This is the core of the figure's right arm, hidden in a plastic shell; it holds half of the serving tray. Coordinates are from the robot's centre line: x to the right, y forward from the spine's centre, z from the floor.

At the shoulder it meets a crossbar whose front face is at y −15, z 1115. Two screws hold it there at x 42 and 102, each through a steel sleeve 17.9 mm across and 29.5 mm long. The tray rests on two upright sleeves, 13.9 mm across, at x 188, y 185 and 295, with their tops at z 876. The shell is hollow for 70 mm fore and aft in the upper arm, centred on y 0, and for 40 mm in height at the hand. The spine fills x 0 to 15.

Somebody leaning on the tray puts 100 N on this side at y 465. Yearly: 300.

One bent tube follows shoulder, upper arm and forearm with no joint between. I choose 25 × 2 mm mild steel tube with two right-angle bends of 50 mm radius, twice its diameter. It runs out from x 24 to 188 at z 1115, down to z 863, and forward to y 312.

In the upright leg, 100 N at 465 mm gives 47 N m, or 60 MPa. The rear tray sleeve is a worse place, because its hole takes away the top and bottom of the tube: 28 N m there gives about 108 MPa even if the welded sleeve isn't counted. Mild steel yields at 235 MPa.

Cross holes of 18 mm at the shoulder and 14 mm at the hand take the sleeves, which are welded in so that the screws clamp solid steel and can't crush the tube. They are drilled in a jig after bending, so the bends' scatter doesn't move them. Coating comes last.

The model, in build123d:

```python
"""Right arm tube. Here x runs to the robot's left and y to its rear, so both have the opposite sign to the brief's; z is from the floor."""

from build123d import *

RIB_Y = (-185, -295, -415)
BAR_Z = 1115
ARM_BOLT_X = (42, 102)
TUBE_D, TUBE_WALL, TUBE_R = 25, 2, 50
TUBE_START, TUBE_X, TUBE_Y, TUBE_Z, TUBE_END = 24, 188, 0, 863, -312
ARM_SLEEVE, HAND_SLEEVE = (18, 29.5), (14, 26)  # hole, length: welded across the arm tubes, so that the screws clamp solid steel


def facing(point, way):
    """A place whose z points the given way."""
    return Plane(origin=tuple(point), z_dir=tuple(way)).location


hand = -1

with BuildPart() as tube:
    with BuildLine() as line:
        FilletPolyline((hand * TUBE_START, TUBE_Y, BAR_Z), (hand * TUBE_X, TUBE_Y, BAR_Z), (hand * TUBE_X, TUBE_Y, TUBE_Z), (hand * TUBE_X, TUBE_END, TUBE_Z), radius=TUBE_R)
    with BuildSketch(Plane(origin=(hand * TUBE_START, TUBE_Y, BAR_Z), z_dir=(hand, 0, 0))):
        Circle(TUBE_D / 2)
        Circle(TUBE_D / 2 - TUBE_WALL, mode=Mode.SUBTRACT)
    sweep(path=line.wire())
    with Locations(*[facing((hand * x, TUBE_Y, BAR_Z), (0, 1, 0)) for x in ARM_BOLT_X]):
        Cylinder(ARM_SLEEVE[0] / 2, 2 * TUBE_D, mode=Mode.SUBTRACT)
    with Locations(*[(hand * TUBE_X, y, TUBE_Z) for y in RIB_Y[:2]]):
        Cylinder(HAND_SLEEVE[0] / 2, 2 * TUBE_D, mode=Mode.SUBTRACT)

result = tube.part
```
